This wall keeps the fumes of a cabinet's pump room away from its pneumatic and electric enclosures. Heights are from the floor, y from the cabinet's front.

- Place: among PP walls, from a front one whose rear face is at y = 455, and which has a groove 3 mm deep for it, to the rear wall at y = 885; z = 470 to 1985; 15 mm thick.
- Fourteen tubes and leads of 4 to 6.5 mm and two tubes of 9.5 mm must pass through it, sealed, into a chase between y = 455 and 510.
- The fitter reaches those seals only through an opening in the outer wall, z = 485 to 1085, before an enclosure fills it. M12 x 1.5 glands are 17 mm across and M16 x 1.5 glands 21.
- On the wet side, three 10 mm guide plates stand 3 mm in, with undersides at z = 550, 1040 and 1400 and edges at y = 662 and 758.
- Yearly number: 20.

The wall is welded to its PP neighbours and stands in acid fumes, so it is flame-retardant PP, routed from 15 mm sheet with the wet side up. Its front edge is 3 mm longer than the room, to stand in the groove of the front wall.

The sixteen glands form one column at y = 482, the middle of the chase. They start at z = 575 and end at 1025, all within the height of the opening. At a pitch of 30 mm at least 11 mm stay free between two glands, enough for a thin spanner. Fourteen holes are tapped M12 x 1.5; those at z = 815 and 875 are M16 x 1.5 for the larger tubes. Both are the fine pitch of cable glands, not the coarse one. Threads in the sheet itself need no nuts on the wet side, which is out of reach by then.

Three grooves, 3 mm deep, place the guide plates for welding.

The part in FreeCAD (millimetres):

```python
"""Dry wall, lying flat: x is the cabinet's y, y is the height from the floor, and z runs from the wet face at 0 to the dry face. The grooves are underneath, so the part is turned over for routing."""

import FreeCAD as App
import Part
from FreeCAD import Vector


def mid(pair):
    return (pair[0] + pair[1]) / 2


def span(pair):
    return pair[1] - pair[0]


def grown(pair, by):
    return pair[0] - by, pair[1] + by


def row(count, pitch, centre=0):
    return [centre + (k - (count - 1) / 2) * pitch for k in range(count)]


DEPTH = 900
HEIGHT = 2000
WALL = 15
THIN = 10
HOUSING, HOUSING_PLAY = 3, 0.4  # floors, inner walls and brackets stand so deep in grooves before they are welded
INNER_Y = (WALL, DEPTH - WALL)
CEILING = HEIGHT - WALL
FILL_WALL_Y = (440, 455)
DRY_FLOOR_Z = (470, 485)
DRY_Y = (FILL_WALL_Y[1], INNER_Y[1])
CHASE_Y = 482
CHASE_Z = row(16, 30, 800)
GAS_LANES = (8, 10)
GUIDE_Y, GUIDE_RIM, GUIDES_Z = (670, 750), 8, (550, 1040, 1400)


def pad(xs, ys, zs):
    return Part.makeBox(span(xs), span(ys), span(zs), Vector(xs[0], ys[0], zs[0]))


def housing(us, vs):
    """The groove in one face of a wall that places and carries the edge of another sheet. Its round ends run past that edge."""
    u0, u1 = grown(us, HOUSING_PLAY / 2)
    v0, v1 = grown(vs, HOUSING_PLAY / 2)
    r = (v1 - v0) / 2
    z = -HOUSING
    a, b = Vector(u0, v0, z), Vector(u1, v0, z)
    c, d = Vector(u1, v1, z), Vector(u0, v1, z)
    outline = Part.Wire([
        Part.LineSegment(a, b).toShape(),
        Part.Arc(b, Vector(u1 + r, mid(vs), z), c).toShape(),
        Part.LineSegment(c, d).toShape(),
        Part.Arc(d, Vector(u0 - r, mid(vs), z), a).toShape(),
    ])
    return Part.Face(outline).extrude(Vector(0, 0, 2 * HOUSING))


part = pad((DRY_Y[0] - HOUSING, DRY_Y[1]), (DRY_FLOOR_Z[0], CEILING), (0, WALL))
for z in GUIDES_Z:
    part = part.cut(housing(grown(GUIDE_Y, GUIDE_RIM), (z, z + THIN)))
for k, z in enumerate(CHASE_Z):
    d = 16 if k in GAS_LANES else 12
    part = part.cut(Part.makeCylinder(d / 2, WALL + 2, Vector(CHASE_Y, z, -1)))

result = part
Part.show(result)
```
